The front shell covers the electronics of an overhead picking robot in a dusty hall. 100 are needed a year.

Datum: centre of the drive plate's upper face, z up, front toward −y.
- The drive plate's straight edges lie 120 mm out, at headings −90°, 30° and 150°.
- The top plate's underside is at z = 141.
- Posts of 25 mm stand at (122, −21) and (−79.2, −95.2). Servo drives reach y = −109.
- M3 screws come from below at (122.4, −44.1) and (−99.4, −83.9).
- A rear cover meets the shell at y = −20. The shell must draw off forward.
- Screw heads on the plate at (46, −111.5), (86, −111.5) and (−139.6, −18.7) stay reachable from outside.
- A badge of 88 × 44 mm sits on the front at x = 0, z = 99. It is lit from behind by a board on two 14 mm bonded feet, 88 mm apart.
- Two fans in the rear cover blow in through filters and keep the housing under pressure, so that air leaves by its gaps and holes and dust stays out.
- It must resist flame.

A hundred shells a year don't justify an injection mould, so this is vacuum formed in flame-retardant ABS and routed. Forming asks for 1° of draft and round corners, here 25 mm, with a 3 mm wall.

At the rim the long walls stand 120 mm out, in line with the plate's edges, and the short walls 140 mm, because the posts reach 129 mm in that direction. A 37 mm high notch at the corners leaves the screw heads free.

The formed floor is routed away to a narrow foot and two lugs, which take inserts for the screws from below. The shell ends 0.25 mm short of the seam, where the housing is widest, so nothing hooks behind it as it draws forward.

The badge window is 72 × 30 mm. That leaves 7 to 8 mm all round for bonding the badge, and wall behind it for the lamp board's feet. A 2.5 mm breather hole sits above.

The part in CadQuery (millimetres):

```python
"""Housing."""

import math
import cadquery as cq


def sind(angle):
    return math.sin(math.radians(angle))


def cosd(angle):
    return math.cos(math.radians(angle))


def tand(angle):
    return math.tan(math.radians(angle))


def turn(point, angle):
    """A point turned about z."""
    x, y = point[:2]
    return (x * cosd(angle) - y * sind(angle), x * sind(angle) + y * cosd(angle), *point[2:])


def thrice(points):
    """The points of the first sector, in all three."""
    return [turn(p, a) for a in SECTORS for p in points]


SECTORS = (0, 120, 240)
HOUSING_H = 140.5
WALL = 3
DRAFT = 1  # of the formed covers, from their rims
LONG_FACE, SHORT_FACE, HOUSING_CORNER = 120, 140, 25
NOTCH_X, NOTCH_R, NOTCH_H, NOTCH_ROUND, NOTCH_ROOF, NOTCH_EDGE = 38, 86, 37, 9, 6, 6
FOOT_ROUND, FOOT_W, ROUTED_CORNER, LUG_W, INSERT_HOLE = 5, 5.5, 6.5, 13, 4
LUG_AT, LUG_ANGLES = (128, 23), (-30, 210)  # out toward a short face and along it: each is screwed from below, between a post and a notch
LUGS = [turn(LUG_AT, a) for a in LUG_ANGLES]
SEAM_Y, SEAM_GAP = (LONG_FACE - SHORT_FACE) / (2 * sind(30)), 0.5
BADGE_Z = 99
BADGE_WINDOW = (72, 30, 4)
BREATHER_AT, BREATHER_D = (-12, 38), 2.5  # from the badge


def about_z(body, angle):
    return body.rotate((0, 0, 0), (0, 0, 1), angle)


def in_sectors(body):
    """A body of the first sector, in all three."""
    return body.union(about_z(body, SECTORS[1])).union(about_z(body, SECTORS[2]))


def rounded_rect(width, height, radius):
    return cq.Sketch().rect(width, height).vertices().fillet(radius)


def housing_plan(inset, z):
    long, short = LONG_FACE - inset, SHORT_FACE - inset
    half = (short - long * sind(30)) / cosd(30)
    plan = cq.Wire.makePolygon(
        [cq.Vector(*p) for p in thrice([(-half, -long, z), (half, -long, z)])], close=True
    )
    return plan.fillet2D(HOUSING_CORNER - inset, plan.Vertices())


def notch_plan(inset):
    center = (NOTCH_X - inset + LONG_FACE / 2, inset - NOTCH_R - LONG_FACE / 2, 0)
    return cq.Workplane("XY", origin=center).placeSketch(
        rounded_rect(LONG_FACE, LONG_FACE, NOTCH_ROUND + inset)
    )


def housing_body(inset):
    """The housing's outside, or with an inset the room in it."""
    notches = in_sectors(
        notch_plan(inset)
        .extrude(NOTCH_H + inset, taper=DRAFT)
        .edges(">Z")
        .fillet(NOTCH_ROOF + inset)
    )
    foot_inset = inset + (HOUSING_H - inset) * tand(DRAFT)
    blank = cq.Workplane(
        obj=cq.Solid.makeLoft(
            [housing_plan(foot_inset, inset), housing_plan(inset, HOUSING_H)], True
        )
    )
    walls = blank.shells().val()

    def is_notch_edge(edge):
        """Whether an edge lies where a notch breaks through the walls."""
        middle = edge.positionAt(0.5)
        if middle.z < inset + 1:
            return False
        point = cq.Vertex.makeVertex(*middle.toTuple())
        return point.distance(walls) < 1e-3 and point.distance(notches.val()) < 1e-3

    return (
        blank.cut(notches)
        .edges()
        .filter(is_notch_edge)
        .fillet(NOTCH_EDGE - inset)
        .edges("<Z")
        .fillet(FOOT_ROUND - inset)
    )


def floor_opening():
    """What is routed out of the formed floor: it leaves a narrow foot and two lugs."""
    plan = housing_plan(FOOT_W + HOUSING_H * tand(DRAFT), 0)
    opening = cq.Workplane("XY").add(plan).toPending().extrude(WALL)
    opening = opening.cut(in_sectors(notch_plan(FOOT_W).extrude(WALL)))
    lug = (
        cq.Workplane("XY", origin=(LUG_AT[0] + LUG_W / 2, LUG_AT[1], 0))
        .slot2D(2 * LUG_W, LUG_W)
        .extrude(WALL)
    )
    for angle in LUG_ANGLES:
        opening = opening.cut(about_z(lug, angle))
    outline = opening.faces(">Z").val().outerWire()
    routed = outline.offset2D(-ROUTED_CORNER)[0].offset2D(ROUTED_CORNER)[0]
    return cq.Workplane("XY").add(routed).toPending().extrude(-WALL)


# The formed tub, cut at the seam
behind_seam = cq.Workplane("XY", origin=(0, SEAM_Y - SEAM_GAP / 2, 0)).box(
    4 * SHORT_FACE, 2 * SHORT_FACE, 3 * HOUSING_H, centered=(True, False, True)
)
housing = (
    housing_body(0)
    .cut(housing_body(WALL))
    .cut(floor_opening())
    .cut(behind_seam)
)

inserts = cq.Workplane("XY").pushPoints(LUGS).circle(INSERT_HOLE / 2).extrude(WALL)
housing = housing.cut(inserts)

# The front wall leans by the draft: z faces out and y up
front_wall = cq.Plane(
    origin=(
        0,
        -LONG_FACE + (HOUSING_H - BADGE_Z) * sind(DRAFT),
        HOUSING_H - (HOUSING_H - BADGE_Z) * cosd(DRAFT),
    ),
    xDir=(1, 0, 0),
    normal=(0, -cosd(DRAFT), -sind(DRAFT)),
)
window = cq.Workplane(front_wall).placeSketch(rounded_rect(*BADGE_WINDOW)).extrude(-WALL)
breather = cq.Workplane(front_wall).center(*BREATHER_AT).circle(BREATHER_D / 2).extrude(-WALL)

result = housing.cut(window).cut(breather)
```
